- Edges the end of a rectangular waste hopper, and gives slings a place to hook on.
- Datum: the middle of the hopper's end, at the inner edge of its mouth. The mouth is 1,290 wide there.
- A 5 mm plate comes up from below along the inner edge.
- Stiffening ribs 8 thick meet the underside at -395, 0 and 395, reaching 55 out from the inner edge.
- Rims of the neighbouring sides, 55 wide, butt against its inner edge beyond the mouth.
- The hopper weighs about 190 kg and hangs from four points. Two may carry it all, about 930 N each.
- Expect knocks from a loader's bucket.
- Make 160 a year; painted with the hopper.

A flat bar does this, so I saw it from stock and cut no profile. It is S235 like the plates it is welded to.

The width of 55 covers the ribs and matches the side rims. The length is 1,290 + 2 x 55 = 1,400, so the corners close without mitres. At 8 thick it gives a blunt edge that takes a bucket's knock better than the bare 5 mm plate would.

For lifting, two 16 mm holes lie on the centreline at 440 each side. That is just outboard of the outer ribs, so the pull goes into a rib and does not twist the bar in mid-span. Between a hole and the rib's face 33 mm remain for the shackle, and 19.5 mm of bar are left on each side of the hole.

CAD program (FreeCAD, mm):

```python
"""End rim. The origin is the middle of its underside, 27.5 outward from the datum at the mouth's inner edge."""

import FreeCAD as App
import Part
from FreeCAD import Vector

RIM_W = 55
RIM_T = 8
MOUTH_X = 645
SHACKLE_HOLE, SHACKLE_HOLES = 16, [(-440, 0), (440, 0)]


def plate(length, width, t, *holes):
    """A plate or flat bar on z = 0, with through holes given as (diameter, places)."""
    piece = Part.makeBox(length, width, t, Vector(-length / 2, -width / 2, 0))
    for d, places in holes:
        for x, y in places:
            piece = piece.cut(Part.makeCylinder(d / 2, t + 2, Vector(x, y, -1)))
    return piece


result = plate(2 * (MOUTH_X + RIM_W), RIM_W, RIM_T, (SHACKLE_HOLE, SHACKLE_HOLES))
Part.show(result)
```
